Design the units wheel of a pipette's three-wheel volume counter. z = 0 is its lower face, resting on the tens wheel; mm.

- Figures 0 to 9, at least 2.5 high, in a surrounding window ring of 17.9 bore.
- Runs on a fixed tube, 9.68 across at z = 0, narrowing 0.6° a side and ending at z = 3.3.
- Turned by a spindle of 6 mm hexagon, which also slides through it at every stroke and enters during assembly.
- A carry pinion (module 0.75, eight teeth, tip radius 3.7) stands 10.5 off axis. All its teeth reach z = 0.95, every second one z = 1.95. Once a turn it must move a quarter turn; otherwise it must be locked.
- A plate at z = 5.8 to 7.0 with a 12.2 hole keeps the wheel down.
- Above it, at z = 7 to 10, two opposed spring noses of R1.5 press inward with up to 2 N each. They must give ten clicks a turn and rest 4.75 from the axis.
- 50,000 a year.

Everything here rubs without oil, so the wheel is moulded in acetal. Its functions lie in layers.

From z = 0.15 to 1.15 there are two gear teeth, which push the pinion two teeth on, a quarter turn. From 1.15 to 2.15 a 16 mm rim runs between two of the pinion's long teeth and locks it. A gap in the rim lets them pass during the carry. The drum above is also 16 mm across and ends at 5.55. Below its engraved ticks it has 2.8 mm for the figures.

A hub rises through the plate to z = 10.15. It carries a star of ten V notches, 11.3 mm across its rounded ridges, so it clears the 12.2 mm hole. Ten is even, so both noses drop in together.

The bore has 0.15 mm a side on the tube. The hexagon socket is 6.2 mm across flats, so the spindle slides freely, and a funnel at the top widens it.

The model, in CadQuery:

```python
"""Units wheel."""

from math import acos, cos, pi, radians, sin, tan
import cadquery as cq

DRAFT = 0.6  # degrees
SLOPE = tan(radians(DRAFT))
PLAY = 0.15  # a side, between mouldings
DECK_Z, PLATE_Z = 31, 58.2  # the counter's floor and roof
HEX_AF = 6
HEX_LEAD = (0.7, 0.7)
MODULE, WHEEL_TEETH, PINION_TEETH, BACKLASH = 0.75, 20, 8, 0.12
AXLE_X = MODULE * (WHEEL_TEETH + PINION_TEETH) / 2
DRUM_R = 8
WHEEL_ROOT_R = 6.55
GEAR_H, DRUM_H, LOCK_H, TICK_H, FIGURES = 1.15, 4.4, 1, 0.6, 10  # between locking rim and ticks, a drum has 2.8 for its figures
UNITS_Z = 51.2
TUBE_R = 5.05
STAR_R, STAR_ROOT_R = 5.8, 4.55
CLICK_H = 3


def tube_r(z):
    """The tube that the wheels run on, at height z."""
    return TUBE_R - (z - DECK_Z) * SLOPE


def half_section(*points):
    """A profile to be revolved, of corners (radius, height)."""
    return cq.Workplane("XZ").polyline(points).close()


def toothed(count, root_r, tip_r, angles, height):
    """A root circle with involute teeth, of a gear of count teeth, at the given angles."""
    pitch_r = MODULE * count / 2
    base_r = pitch_r * cos(radians(20))
    involute = lambda r: tan(acos(min(base_r / r, 1))) - acos(min(base_r / r, 1))
    half = lambda r: pi / 2 / count - BACKLASH / 2 / pitch_r + involute(pitch_r) - involute(r)
    at = lambda r, side: (r * cos(half(r)), side * r * sin(half(r)))
    tooth = (
        cq.Workplane("XY")
        .moveTo(*at(root_r - 0.2, 1))
        .lineTo(*at(base_r, 1))
        .threePointArc(at((base_r + tip_r) / 2, 1), at(tip_r, 1))
        .threePointArc((tip_r, 0), at(tip_r, -1))
        .threePointArc(at((base_r + tip_r) / 2, -1), at(base_r, -1))
        .lineTo(*at(root_r - 0.2, -1))
        .close()
        .extrude(height)
    )
    gear = cq.Workplane("XY").circle(root_r).extrude(height)
    for a in angles:
        gear = gear.union(tooth.rotate((0, 0, 0), (0, 0, 1), a))
    return gear


def number_wheel(z, drum_z):
    """A wheel that stands at height z: two carry teeth and the drum, whose lower edge is the locking rim, with its ticks."""
    pitch, band, top = 360 / WHEEL_TEETH, drum_z + LOCK_H, drum_z + DRUM_H
    carry = (pitch / 2, 1.5 * pitch)
    pair = toothed(WHEEL_TEETH, WHEEL_ROOT_R, DRUM_R + 0.2, carry, band - PLAY).translate((0, 0, PLAY))
    gap = (
        cq.Workplane("XY", origin=(0, 0, drum_z))
        .polyline([(0, 0)] + [(AXLE_X * cos(radians(a)), AXLE_X * sin(radians(a))) for a in carry])
        .close()
        .extrude(LOCK_H)
    )
    rim = cq.Workplane("XY", origin=(0, 0, drum_z)).circle(DRUM_R + 0.4).extrude(LOCK_H).cut(gap)
    drum = half_section(
        (0, band), (DRUM_R, band), (DRUM_R - (top - band) * SLOPE, top), (0, top)
    ).revolve(360, (0, 0), (0, 1))
    ticks = (
        cq.Workplane("XY", origin=(0, 0, top - TICK_H))
        .polarArray(DRUM_R, -90, 360, FIGURES)
        .rect(0.6, 0.4)
        .extrude(2 * TICK_H)
    )
    deep = top - 1.8
    bore = half_section(
        (0, 0), (tube_r(z) + PLAY, 0), (tube_r(z + deep) + PLAY, deep), (0, deep)
    ).revolve(360, (0, 0), (0, 1))
    return (
        rim.union(pair)
        .intersect(cq.Workplane("XY").circle(DRUM_R).extrude(top))
        .union(cq.Workplane("XY").circle(WHEEL_ROOT_R - 0.3).extrude(band))
        .union(drum)
        .cut(ticks)
        .cut(bore)
    )


drum, top, socket = GEAR_H + DRUM_H, PLATE_Z + CLICK_H + PLAY - UNITS_Z, HEX_AF / 2 + 0.1

# one notch for each microlitre; their flanks meet in ridges
corners = []
for k in range(2 * FIGURES):
    r, a = STAR_R if k % 2 else STAR_ROOT_R, k * pi / FIGURES
    corners.append((-r * sin(a), r * cos(a)))
star = cq.Sketch().polygon(corners + corners[:1]).vertices().fillet(0.3)

wheel = number_wheel(UNITS_Z, GEAR_H)
wheel = wheel.union(cq.Workplane("XY", origin=(0, 0, drum)).placeSketch(star).extrude(top - drum))
wheel = wheel.cut(cq.Workplane("XY").polygon(6, 2 * socket / cos(pi / 6)).extrude(top))
wheel = wheel.cut(
    half_section(
        (0, top - 1), (socket - 0.3, top - 1), (socket + HEX_LEAD[0], top), (0, top)
    ).revolve(360, (0, 0), (0, 1))
)

result = wheel
```
